Left front leg of a walking toy pig. The hip circles on a crank at a radius of 3 mm while the leg swings 15 degrees each way; the hip stands about 37 mm above a hard floor.

Distances run outward from the flat floor of a recess in the pig's flank.
- The recess has a radius of 15.8 mm about the crank's centre, and opens wider toward the ground.
- A post turns the leg. It is 8.4 mm across at its root, 2.7 mm behind that floor, and narrows outward by 0.6 degrees a side. Two flats run from 2.8 mm, where they are 6.88 mm apart, to its end at 9.6 mm, where they are 6.74 mm apart and the post is 8.14 mm across.
- A crank pin runs through the post and ends at 11.3 mm, where it is 4.5 mm across. It turns inside the post, and has a 2.1 mm pilot hole in its end.
- A glued cap, 10.9 mm across, hides the pin's end.
- One leg may carry 43 N when a child leans on the pig, and a hand may force the foot with 30 N.
- 60,000 are needed a year.

The leg must turn with the post, stay on while the pin turns inside it, and roll over the floor. ABS, injection moulded, gives a stiff shell with a good skin. It is hollow and open toward the flank, with 1.5 mm walls, so it is light and comes straight off its core.

The round top has a radius of 11.7 mm. Add the 3 mm of the crank and it still clears the 15.8 mm recess by 1.1 mm. The inner face runs 0.6 mm off the flank.

Inside, a socket with two flats fits the post with 0.12 mm of play. Its 1.5 mm floor has a 4.9 mm hole for the pin, which ends 0.2 mm beyond. A washer-head screw in the pin therefore holds the leg without clamping it. An 11 mm seat outside takes the cap.

The foot widens to almost 20 mm for a steady stand. Its sole is an arc of 37.3 mm radius, centred 4.5 mm ahead of the hip, so the leg rolls as it swings and bears further forward.

CAD program (build123d, mm):

```python
"""Front leg left. The crank pin runs through it, and a washer-head screw in the pin's end keeps on the leg and the lever that carries its post. Pulled outward, it leans on the flank with its crown.

Drawn about the hip: x runs outward from the leg's inner face, 0.6 mm outside the recess's floor; y runs to the rear and z up.
LEG_X, POST_END_X, SOCKET_X and LEVER_X count from the pig's middle plane."""

import functools
import math
from build123d import *

DRAFT = 0.6
LEAN = math.tan(math.radians(DRAFT))
FAR = 60  # beyond either side of the shells
LEG_X = 33
FRONT_ROWS = ((0, -11.7, 11.7, 16.5), (-10, -9.2, 12, 16.2), (-20, -6.6, 11.6, 15.6), (-28, -6.8, 11.2, 16.6), (-33, -8.4, 11.2, 18.6), (-39, -10.4, 11.4, 19.8))
FRONT_CROWN = 11.7
LEG_FULLNESS, LEG_WALL, LEG_DRAFT, SOLE_EDGE_R = 2.5, 1.5, 1, 2.4
FRONT_SOLE = (-4.5, 37.3)
CAP_D = 11
FRONT_POST = (8.4, 7)
POST_END_X = 42
SOCKET_X, HIP_FLOOR = 35.3, 1.5
GATE_RELIEF = (2.6, 1.3, 0.5)  # in the seat of a plug or cap, for the stub of the gate on its rim: wide, in from the wall, deep
CRANK_PIN_D = 5
LEVER_X = (25.9, 29.7)


def peg(at, d, x0, x1, draft=DRAFT):
    """A round boss or core pin across the pig, d at x0, that narrows toward x1 (widens, if the draft is negative)."""
    place, length = Plane((x0, *at), z_dir=(x1 - x0, 0, 0)), abs(x1 - x0)
    return Solid.make_cone(d / 2, d / 2 - length * math.tan(math.radians(draft)), length, place) if draft else Solid.make_cylinder(d / 2, length, place)


def rib(ys, zs, x0, x1, draft=DRAFT):
    """A rib or pocket across the pig with that section at x0, drafted like a peg."""
    less = abs(x1 - x0) * math.tan(math.radians(draft))
    return Solid.make_loft([Wire.make_polygon([(x, ys[0] + e, zs[0] + e), (x, ys[1] - e, zs[0] + e), (x, ys[1] - e, zs[1] - e), (x, ys[0] + e, zs[1] - e)])
                            for x, e in ((x0, 0), (x1, less))], True)


def block(xs, ys, zs):
    return Solid.make_box(xs[1] - xs[0], ys[1] - ys[0], zs[1] - zs[0], Plane((xs[0], ys[0], zs[0])))


@functools.cache
def leg_body(rows, crown, sole, wall=0):
    """A leg about its hip, lofted through D sections, with a round top and a rocker sole; with wall, the room in it."""
    (_, front, rear, thick), wires = rows[0], []
    line = Edge.make_spline([Vector(r[1:]) for r in rows], parameters=[-r[0] for r in rows], tangents=[(0.02, 0, 0), (-0.2, 0, 0.05)], scale=False)
    cuts = [(-z, *line.geom_adaptor().Value(z).Coord()) for z in range(-rows[-1][0], 2, -3)]
    for turn in (0, 14, 28, 42, 55, 67, 78, 86):
        c, middle = math.cos(math.radians(turn)), (front + rear) / 2
        half = ((rear - front) / 2 - wall) * c + wall
        cuts.append(((crown - wall) * math.sin(math.radians(turn)), middle - half, middle + half, (thick - wall) * c + wall))
    for z, y0, y1, t in cuts:
        y, half, t = (y0 + y1) / 2, (y1 - y0) / 2 - wall, t - wall
        spots = [(math.sin(a), math.cos(a)) for a in (k * math.pi / 10 for k in range(11))]
        spots = [(s / (r := (abs(s) ** LEG_FULLNESS + abs(c) ** LEG_FULLNESS) ** (1 / LEG_FULLNESS)), c / r) for s, c in spots]
        points = [Vector(t * s, y + half * c * (1 - 0.02 * s), z) for s, c in spots]
        bow = Edge.make_spline(points, [Vector(0.32 * t, -0.01 * half, 0), Vector(-0.32 * t, -0.01 * half, 0)], parameters=list(range(11)), scale=False)
        wires.append(Wire([bow, Edge.make_line(points[-1], points[0])]))
    leg = Solid.make_loft(wires) - (block((-2, 25), (-30, 30), (-50, -20)) - peg((sole[0], 0), 2 * (sole[1] - wall), -1, 24, LEG_DRAFT))
    leg = leg.solids()[0]
    underside = leg.faces().filter_by(GeomType.CONE)[0]
    return leg.fillet(SOLE_EDGE_R - wall, [e for e in underside.edges() if e.bounding_box().max.X > 0.5])


def lead_in(at, d, x, way, size=0.3):
    """The chamfer at the mouth x of a bore that runs on toward way."""
    return peg(at, d + 2 * size, x, x + way * (size + 0.2), 45)


def cup_seat(at, d, seat):
    """The bore that a plug or cap is glued in, with the relief at the top of its floor."""
    (y, z), (wide, inward, deep) = at, GATE_RELIEF
    floor = block((seat - 1, seat), (y - d, y + d), (z - d, z + d)) - rib((y - wide / 2, y + wide / 2), (z + d / 2 - inward, z + d + 1), seat, seat - 2, 10)
    return peg(at, d - 2 * LEAN * deep, seat - deep, FAR, -DRAFT) - floor


HIP_FLOOR_X = POST_END_X + HIP_FLOOR - LEG_X


def post_key(post, more, x0, x1):
    """The two flats by which a lever turns its leg."""
    d, flats = post
    return peg((0, 0), d + more, x0, x1) & rib((-flats / 2 - more / 2, flats / 2 + more / 2), (-5, 5), x0, x1)


rows = FRONT_ROWS
crown = FRONT_CROWN
sole = FRONT_SOLE
post = FRONT_POST
hole = CRANK_PIN_D - 0.1

socket, floor = SOCKET_X - LEG_X, POST_END_X - LEG_X
with BuildPart() as room:
    add(leg_body(rows, crown, sole, LEG_WALL))
    add([peg((0, 0), post[0] + 2.8, socket, 25, -LEG_DRAFT), peg((0, 0), CAP_D + 2.4, floor, 25, -LEG_DRAFT)], mode=Mode.SUBTRACT)
with BuildPart() as shell:
    add(leg_body(rows, crown, sole))
    add(room.part, mode=Mode.SUBTRACT)
    add([post_key(post, 0.12, LEVER_X[1] - LEG_X, floor), lead_in((0, 0), post[0], socket, 1), peg((0, 0), hole, 0, 25, 0), cup_seat((0, 0), CAP_D, HIP_FLOOR_X)], mode=Mode.SUBTRACT)

result = shell.part
```
